This is the stiff base of the calf pad on a wheelchair with raising legs. Behind it are two 25 mm square cross tubes, their middles 150 and 245 mm below the knee hinge, which is the datum for heights. Two M6 screws come through each tube, 128 mm either side of the middle, into pronged T-nuts with a 7.5 mm barrel that reaches 8 mm deep. In front, moulded foam is glued on, and a sewn cover wraps the whole pad, which runs from 12 mm above the hinge to 312 mm below it and is up to 316 mm wide. With the legs raised, the user's legs may press on the upper edge with 250 N. We build 400 chairs a year.

T-nuts need something their prongs can bite, and the foam needs a surface that glues well, so plywood suits both. The nut's barrel is 8 mm deep, which makes 9 mm the sensible thickness: the barrel stays inside the board and can't bottom on the tube.

The upper edge overhangs its tube by 137 mm. With 250 N there, 34 N m acts on 288 × 9 mm, which is 9 MPa and well within plywood's strength.

The board is 302 × 288 mm, smaller than the pad all round, so that foam covers every edge and a leg never feels wood. It still leaves 16 mm from the nuts' centres to the sides. The corners have a 12 mm radius to spare the cover. It is routed with its four holes in one setting, then painted against damp.

The model, in FreeCAD:

```python
"""Calf board. x runs up the leg from the knee hinge, y to the right, z forward from the board's back."""

import FreeCAD as App
import Part
from FreeCAD import Vector

SIDES = (-1, 1)  # left, right
LEG_TUBES = (-150, -245)
LEG_SCREW_Y = 128
BOARD_T = 9
TEE_NUT_D = 7.5
CALF_BOARD = ((-290, 132, 12), (-12, 132, 12))

CALF_NUTS = [(z, s * LEG_SCREW_Y) for z in LEG_TUBES for s in SIDES]
corners = CALF_BOARD
nuts = CALF_NUTS

(x0, y, r), (x1, _, _) = corners
board = Part.makeBox(x1 - x0 + 2 * r, 2 * (y + r), BOARD_T, Vector(x0 - r, -y - r, 0))
board = board.makeFillet(r, [e for e in board.Edges if e.BoundBox.ZLength > BOARD_T / 2])

holes = [Part.makeCylinder(TEE_NUT_D / 2, BOARD_T + 2, Vector(x, y, -1)) for x, y in nuts]

result = board.cut(holes)
Part.show(result)
```
